A wiper motor's plastic cover carries the tabs for the car's plug. This part brings one supply lead out through it. Datum: the cover's outer face.

- Plug: takes a tab 2.8 x 0.5 mm that reaches 11 mm out from the datum. Neighbouring tabs stand 5 mm away on centres.
- Cover: a slot 3 x 1 mm leads to a flat pad 3.5 mm inside the datum. The slot is 3.5 mm long, from a raised floor 1.5 mm outside the datum to 2 mm inside it, and is filled with epoxy, which holds and seals the tab. A plastic peg 1.4 mm across stands on the pad, 4 mm from the slot's middle, and can be formed over into a head 2.6 mm across. The pad ends 3 mm beyond the peg's middle.
- Lead: 0.75 mm² copper, soldered on inside.
- Current: 6 A.
- The part must not move when the plug is pushed on or pulled off.
- Two a motor make 400,000 a year.

Brass C260 conducts well, bends without cracking and takes solder. Strip 0.5 thick gives the tab's thickness directly, so the part is only blanked, pierced, coined at the tip and bent, and tin keeps the contact clean.

The tab is 2.8 wide and passes through the slot. Inside, it turns through a right angle with an inner radius of 1.5, three times the thickness, onto the pad. The foot ends 7 from the tab's middle, level with the pad's edge.

A square tip, 0.5 thick to its very end, could catch on the plug's contact. Both faces therefore have a bevel 0.7 long that leaves the tip 0.3 thick.

A 1.5 hole drops over the peg, which is then staked. Pulling the plug presses the foot onto the pad; pushing it on loads the peg's head. The stake alone would not keep the tab still: a push of 20 N acts 4 - 1.3 = 2.7 from the head's edge, and 54 N mm on 2.8 x 0.5²/6 = 0.117 mm³ makes 460 MPa, at which even hard C260 bends. The epoxy in the slot takes the force instead, both ways: it grips 6.6 x 3.5 = 23 mm² of the tab, so 20 N loads it with only 0.9 MPa in shear. The stake holds the tab in place until the epoxy has set, and no plug goes on before then.

The narrowest section is beside the hole: 1.3 x 0.5 = 0.65 mm², which carries 6 A at 9 A/mm² over a very short length. The rest, up to the bevel, has 1.4 mm².

CAD program (FreeCAD, mm):

```python
"""Terminal. The cover's outer face, the datum, lies at z = -30; the tab points from it to -z, with its middle at x = 22."""

import math

import FreeCAD as App
import Part
from FreeCAD import Vector

RIM_Z = -26
GASKET_T, SQUEEZE, COVER_T = 3, 1, 2  # thickness and squeeze of the gasket under the cover; the cover's thickness
COVER_Z = RIM_Z - GASKET_T + SQUEEZE
TAB_W = 2.8
TAB_T = 0.5
TAB_X = 22
TAB_L = 11
TIP_L, TIP_T = 0.7, 0.3  # the bevel on both faces that leads the tab into the plug's contact: length, and thickness left at the tip
CONTACT_BEND_R = 1.5

TAB_END, PAD_Z, STAKE_X, STAKE_D = COVER_Z - COVER_T - TAB_L, COVER_Z + 1.5, TAB_X - 4, 1.5
OUTER_R = CONTACT_BEND_R + TAB_T
BEND_X, BEND_Z = TAB_X + TAB_T / 2 - OUTER_R, PAD_Z - CONTACT_BEND_R  # the bend's axis


def point(x, z):
    return Vector(x, -TAB_W / 2, z)


def bend(r):
    d = r * math.sqrt(0.5)
    return Part.Arc(
        point(BEND_X + r, BEND_Z),
        point(BEND_X + d, BEND_Z + d),
        point(BEND_X, BEND_Z + r),
    ).toShape()


tab = Part.makePolygon([
    point(TAB_X + TAB_T / 2, BEND_Z),
    point(TAB_X + TAB_T / 2, TAB_END + TIP_L),
    point(TAB_X + TIP_T / 2, TAB_END),
    point(TAB_X - TIP_T / 2, TAB_END),
    point(TAB_X - TAB_T / 2, TAB_END + TIP_L),
    point(TAB_X - TAB_T / 2, BEND_Z),
])
pad = Part.makePolygon([
    point(BEND_X, PAD_Z),
    point(STAKE_X - 3, PAD_Z),
    point(STAKE_X - 3, PAD_Z + TAB_T),
    point(BEND_X, PAD_Z + TAB_T),
])
profile = Part.Wire(tab.Edges + [bend(CONTACT_BEND_R)] + pad.Edges + [bend(OUTER_R)])
strip = Part.Face(profile).extrude(Vector(0, TAB_W, 0))

stake_hole = Part.makeCylinder(STAKE_D / 2, TAB_T, Vector(STAKE_X, 0, PAD_Z))

result = strip.cut(stake_hole)
Part.show(result)
```
